This is the first reduction in a toy's gearbox, and it must also stop the gears from driving the motor backwards when the power is off.

The piece sits on a plain steel motor shaft, 2.0 mm in diameter, that stands 10 mm out of the motor's front face. A nose on that face takes up the first 1.7 mm. The mating wheel is nylon, with 20 teeth of module 0.5. Its axis crosses at right angles, 7.5 mm from the shaft's axis and 9.4 mm in front of the motor's face. Another gear's side face passes 3.3 mm from the shaft's axis.

The motor runs at up to 9,000 rpm and stalls at 1.3 N·mm. If a child forces the toy's legs, the wheel pushes along the shaft with 7.6 N, either way. Grease is allowed. 100,000 pieces a year.

Locking asks for a small lead angle, so the worm has a single start. The centre distance leaves it a pitch diameter of 7.5 × 2 − 10 = 5 mm. With a lead of 1.57 mm the angle is 5.7°, which locks if friction stays above about 0.094. Fresh grease makes that a point to test.

The tip diameter is 6 mm, 0.3 clear of the passing gear. The worm is 10 mm long and starts 2 mm from the motor's face, clear of the nose, so it carries thread on both sides of the wheel's axis.

I choose acetal because it slides well on nylon and wears little at 9,000 rpm. It is moulded in a split cavity with a core for the bore.

The bore is blind, 8 mm deep, and the shaft stops on its floor. It fits the shaft closely to run true, and four ribs over the last 2.9 mm give the grip against turning and pull.

CAD program (CadQuery, mm):

```python
"""Worm. Single start, right hand; the middle of its groove crosses +x at z = 0.

z = 0 is the end next to the motor, 2 mm in front of the motor's face, and +z points away from the motor.
WORM_X and MOTOR_X are the places of that end and that face in the toy, counted toward the motor.
"""

import math
import cadquery as cq

FINE_DRAFT = 0.6  # on journals and cores
CRUSH, CRUSH_RIB_D = 0.2, 0.7  # a pressed peg is this much larger than the circle of the ribs in its hole
CRUSH_RIBS = 4
GRIP = 0.02
LEAD_IN = 0.3
LAND = 2.9  # the length of a bore that has no draft
MODULE = 0.5
BACKLASH = 0.1
WORM_PD, WORM_L, WORM_X = 5, 10, 29.5
WORM_LEAD = math.pi * MODULE
MOTOR_X = 31.5
MOTOR_SHAFT_D = 2
MOTOR_SHAFT_OUT = 10


def slope(height, degrees):
    return height * math.tan(math.radians(degrees))


def bore(d, depth):
    """The room of a round hole: a lead-in, then draft, and a straight land at the floor."""
    wide = d / 2 + slope(depth - LEAD_IN - LAND, FINE_DRAFT)
    return (
        cq.Workplane("XZ")
        .polyline([
            (0, 0),
            (wide + LEAD_IN, 0),
            (wide, LEAD_IN),
            (d / 2, depth - LAND),
            (d / 2, depth),
            (0, depth),
        ])
        .close()
        .revolve(360, (0, 0), (0, 1))
    )


def worm_bore():
    """Blind: the motor's shaft is pressed through the ribs until it stops on the floor."""
    depth = MOTOR_SHAFT_OUT - MOTOR_X + WORM_X
    crush_ribs = (
        cq.Workplane("XY", origin=(0, 0, depth - LAND))
        .polarArray((MOTOR_SHAFT_D - CRUSH + CRUSH_RIB_D) / 2, 0, 360, CRUSH_RIBS)
        .circle(CRUSH_RIB_D / 2)
        .extrude(LAND)
        .faces("<Z")
        .edges()
        .chamfer(CRUSH)
    )
    return bore(MOTOR_SHAFT_D - GRIP, depth).cut(crush_ribs)


tip, root = WORM_PD / 2 + MODULE, WORM_PD / 2 - 1.2 * MODULE
width = [WORM_LEAD / 4 + BACKLASH / 4 + slope(r - WORM_PD / 2, 20) for r in (root, tip + 0.1)]
helix = cq.Wire.makeHelix(WORM_LEAD, WORM_LEAD, WORM_PD / 2)
turn = (
    cq.Workplane("XZ")
    .polyline([(root, -width[0]), (tip + 0.1, -width[1]), (tip + 0.1, width[1]), (root, width[0])])
    .close()
    .sweep(cq.Workplane(obj=helix), isFrenet=True)
)

worm = cq.Workplane("XY").circle(tip).extrude(WORM_L).rotate((0, 0, 0), (0, 0, 1), 45)
for k in range(-1, math.ceil(WORM_L / WORM_LEAD) + 1):
    worm = worm.cut(turn.translate((0, 0, k * WORM_LEAD)), clean=False)

result = worm.cut(worm_bore(), clean=False)
```
